This part closes the supply chamber of a small air valve from below. It also guides the valve's poppet and supports the poppet's spring. Heights count upward from the underside of the brass valve body.

- Body: M14 × 1 thread from 2 to 8 mm. Below it is a counterbore of 14.8 mm, with a chamfer that opens to 15.4 mm.
- Seal: an O-ring, 12 × 1.5 mm, in that counterbore.
- Poppet stem: 3.9 mm diameter. Its end is at 2.4 mm when the valve is shut and moves down 2.7 mm when it opens.
- Spring: 6 mm outside and 5 mm inside diameter, lower end at 6 mm, at most about 4 N.
- The space below the body is free for a spanner.
- Dry air or nitrogen at up to 5.5 bar presses it outward with about 95 N. No leakage is allowed at rest.
- It is removed to clean the poppet.
- Three valves a table, 900 a year.

One screwed plug can seal, guide and carry the spring, so I turn it from 17 mm hexagon brass bar. The hexagon remains as a head 4 mm high. It takes the spanner and covers the 15.4 mm mouth of the counterbore, so the O-ring is shut in.

A groove 2 mm wide and 0.8 mm deep under the head is both the thread's run-out and the O-ring's seat. From its 12.4 mm root to the counterbore there is 1.2 mm, which squeezes the 1.5 mm cord by 20%.

The threaded end stops at 6 mm, where the spring stands on its face. A 4 mm hole in the centre guides the stem with 0.1 mm of play. It holds 3.6 mm of stem when the valve is shut. At 7 mm deep it still leaves 0.7 mm under the stem when fully open, so the cap never limits the poppet.

Brass C360 machines cleanly and gives the stem a smooth guide without plating.

The part in CadQuery (millimetres):

```python
"""Valve cap."""

import cadquery as cq

EDGE = 0.5
RELIEF_W, RELIEF_DEPTH = 2, 0.8  # thread reliefs
INLET_THREAD = 14
PLUG_AF, PLUG_HEAD, PLUG_L, STEM_BORE, STEM_DEPTH = 17, 4, 6, 4, 7

# guides the poppet and seats its spring
cap = (
    cq.Workplane("XY")
    .polygon(6, PLUG_AF, circumscribed=True)
    .extrude(-PLUG_HEAD)
    .rotate((0, 0, 0), (0, 0, 1), 30)
    .faces(">Z").workplane()
    .circle(INLET_THREAD / 2 - RELIEF_DEPTH)
    .extrude(RELIEF_W)
    .faces(">Z").workplane()
    .circle(INLET_THREAD / 2)
    .extrude(PLUG_L - RELIEF_W)
    .faces(">Z").edges()
    .chamfer(EDGE)
    .faces(">Z").workplane()
    .hole(STEM_BORE, STEM_DEPTH)
)

result = cap
```
